Two caster posts at the back of a field robot must be movable sideways, and this rail carries them. It closes the frame between two side rails whose inner faces are 2120 mm apart. They are 50 mm high, flush with its top, and welded to its ends. Each post has a plate, 100 mm wide and 80 mm high, held on the rail's rear face by four M8 screws in a rectangle 72 mm wide and 40 mm high. The plate's middle may stand anywhere from 380 to 700 mm to either side of the rail's middle. The screws pull on steel bars 88 × 18 × 8 mm. A stop button's box also hangs on the rear face by two M8 screws, 46 mm to each side of the middle and 20 mm above mid-height. At worst a caster pushes up with 500 N, 212 mm behind that face, and back with 200 N at the ground, 1198 mm below mid-height. Mud and rain reach it. 25 a year are needed.

Posts that may stand anywhere call for continuous slots rather than rows of holes. I saw the rail from an 80 × 40 slotted profile of 6063-T6, with two slots 40 mm apart to match the screws.

The plate pivots on its top edge, about which a caster's forces add up to 500 × 0.212 + 200 × 1.238 = 354 N m. The lower pair of screws then takes about 5.3 kN. The bar spreads this over 88 mm of two lips, each 4 mm thick and overhanging 4.9 mm. Even if it bears on their very edges, they see 55 MPa. The slotted face is 4 mm thick and the other walls 2.5 mm.

With the upper slot's ends closed by the side rails, bars and nuts need another way in. The lower slot's ends lie open just below them, but a weld bead there could catch the bars, which have only 2 mm to spare. So each slot has one milled window, 215 × 19.5 mm, centred 920 mm from the middle. It begins at 812 mm, beyond the plates, which end at 750 mm.

The model, in build123d:

```python
"""Rear rail. Origin: the middle of its length, height and depth. x runs along it, y up, and its slotted rear face looks to -z."""

import math
from collections import namedtuple
from build123d import *

PITCH = {3: 0.5, 4: 0.7, 5: 0.8, 6: 1, 8: 1.25, 10: 1.5}
COUNTERSINK = 13.44  # ISO 10642 M6
SIDES = (-1, 1)
Z = Vector(0, 0, 1)
HALF_WIDTH = 1100
TUBE_WALL = 2
SIDE_RAIL_W = 40
BEAM_L = 2 * (HALF_WIDTH - SIDE_RAIL_W)
RAIL = 40
REAR_RAIL_H = 80
RAIL_WALLS = {RAIL: (TUBE_WALL, TUBE_WALL), REAR_RAIL_H: (2.5, 4)}  # all round, and in the slotted face
SLOT_W, SLOT_LIP, SLOT_ROOM, SLOT_DEPTH = 10.2, 4, 20, 17  # slot 10 for M8 slot nuts
SLOT_DOOR, SLOT_DOOR_L, SLOT_DOOR_X = 19.5, 215, {RAIL: 0, REAR_RAIL_H: 920}  # the window that nuts and bars go in by
Bore = namedtuple("Bore", "at along d depth kind pitch sink", defaults=("plain", None, COUNTERSINK))  # kind: plain, reamed, sunk, tapped (through) or blind (tapped)


def outline(points, mode=Mode.ADD):
    """A polygon in the open sketch; a third number rounds that corner."""
    area = sum(a[0] * b[1] - b[0] * a[1] for a, b in zip(points, [*points[1:], points[0]]))
    face = Face(Wire.make_polygon([(p[0], p[1], 0) for p in (points if area > 0 else points[::-1])]))
    for x, y, *radius in points:
        if radius and radius[0]:
            face = face.fillet_2d(radius[0], [min(face.vertices(), key=lambda v: math.hypot(v.X - x, v.Y - y))])
    add(face, mode=mode)


def both_sides(half):
    """The corners of an outline that is symmetric about its y axis."""
    return [*half, *[(-p[0], *p[1:]) for p in half[::-1] if p[0]]]


def drill(bores):
    holes, ends = [], []
    for b in bores:
        mouth = Plane(origin=b.at, z_dir=b.along)
        holes.append(Solid.make_cylinder(b.d / 2, b.depth + 0.5, mouth.offset(-0.5)))
        if b.kind == "blind":  # the tap drill goes three pitches deeper
            ends.append(Solid.make_cylinder((b.d - PITCH[b.d]) / 2, b.depth + 3 * PITCH[b.d], mouth))
        if b.kind == "sunk":
            ends.append(Solid.make_cone(b.sink / 2, 0, b.sink / 2, mouth))
    for cuts in filter(None, (holes, ends)):
        add(cuts, mode=Mode.SUBTRACT)


def slots(width):
    return [RAIL * (k + 0.5) - width / 2 for k in range(width // RAIL)]


def slotted_section(width):
    """Outline and hollow of a light profile with closed faces, and a slot every 40 in its rear face."""
    low, (t, face) = -RAIL / 2, RAIL_WALLS[width]
    slot = [(SLOT_W / 2, low), (SLOT_W / 2, low + SLOT_LIP), (SLOT_ROOM / 2, low + SLOT_LIP), (SLOT_ROOM / 2, low + SLOT_DEPTH - 5), (SLOT_ROOM / 2 - 5, low + SLOT_DEPTH)]
    back = [(SLOT_ROOM / 2 + t, low + face), (SLOT_ROOM / 2 + t, low + SLOT_DEPTH - 4), (SLOT_ROOM / 2 - 4, low + SLOT_DEPTH + t)]
    along = lambda half: [(at + x, y) for at in slots(width) for x, y in both_sides(half)[::-1]]
    return ([(-width / 2, low), *along(slot), (width / 2, low), (width / 2, -low), (-width / 2, -low)],
            [(t - width / 2, low + face), *along(back), (width / 2 - t, low + face), (width / 2 - t, -low - t), (t - width / 2, -low - t)])


def rail_vents(width):
    """Behind each window, for welding."""
    return [Bore((SLOT_DOOR_X[width] + s * SLOT_DOOR_L / 4, y, SLOT_DEPTH - RAIL / 2), Z, 4, RAIL_WALLS[width][0]) for s in SIDES for y in slots(width)]


width = REAR_RAIL_H

skin, hollow = slotted_section(width)
with BuildPart() as rail:
    with BuildSketch(Plane.YZ):
        outline(skin)
        outline(hollow, Mode.SUBTRACT)
    extrude(amount=BEAM_L / 2, both=True)
    with BuildSketch(Plane.XY.offset(-RAIL / 2)):
        with Locations(*[(SLOT_DOOR_X[width], y) for y in slots(width)]):
            SlotOverall(SLOT_DOOR_L, SLOT_DOOR)
    extrude(amount=SLOT_LIP + 1, mode=Mode.SUBTRACT)
    drill(rail_vents(width))

result = rail.part
```
